The driven axle of a laden cart pushes up against two seats, one near each wheel, with 900 N each and twice that over bumps. Measured from the middle of the axle's 52 mm square pad, two M8 bolts pass 38 mm ahead of it and 38 mm behind to clamp the axle from below, and the inner face of the cart's vertical rear plate, which carries the seat, lies 27.4 mm outboard. At 100 carts a year this makes 200 seats, exposed to road spray.

The seat is a short shelf off the rear plate, loaded 27.4 mm from its weld. At 1,800 N that makes 49 Nm.

I use flat plate, 112 mm long and 5 mm thick. Its section modulus is 112 x 25 / 6 = 467 mm³, which gives 106 MPa, so mild steel S235 will do and no rib is needed. The length also leaves 18 mm from each bolt's centre to the end of the plate.

Inboard the plate runs 20 mm past the bolt line, which gives the lock nuts a full bearing, and its two free corners are rounded to 8 mm. The outboard edge stays straight for the weld. The holes are 9 mm, so the axle can be squared up before the bolts are tightened. Laser cutting gives the whole shape in one step, and the seat is powder coated after welding.

CAD program (build123d, mm):

```python
"""Axle seat."""

from build123d import *

HEAVY_T = 5
CLEAR = {3: 3.4, 4: 4.5, 5: 5.5, 6: 6.6, 8: 9}
NEST_PLAY = 0.4  # a side, between coated pieces that go into each other
BODY_Y = 212
REAR_IN = BODY_Y + NEST_PLAY
PAD_Y = 185
SADDLE_BOLT_X = 38


def outline(*corners):
    """A closed sketch through (x, y) or (x, y, radius)."""
    with BuildSketch() as sketch:
        Polygon(*[c[:2] for c in corners], align=None)
        for x, y, r in [c for c in corners if len(c) == 3]:
            fillet(sketch.vertices().sort_by_distance((x, y, 0))[0], r)
    return sketch.sketch


def circles(d, *centres):
    with BuildSketch() as sketch:
        with Locations(*centres):
            Circle(d / 2)
    return sketch.sketch


def cut(plane, sketch, depth=10):
    """Takes the sketch out of the piece, to that depth on both sides of the plane."""
    extrude(plane * sketch, amount=depth, both=True, mode=Mode.SUBTRACT)


def at_z(z): return Plane.XY.offset(z)


def pair(middle, pitch): return [middle - pitch / 2, middle + pitch / 2]


reach = REAR_IN - PAD_Y
with BuildPart() as seat:
    extrude(outline((-56, -reach), (56, -reach), (56, 20, 8), (-56, 20, 8)), amount=HEAVY_T)
    cut(at_z(0), circles(CLEAR[8], *[(x, 0) for x in pair(0, 2 * SADDLE_BOLT_X)]))

result = seat.part
```
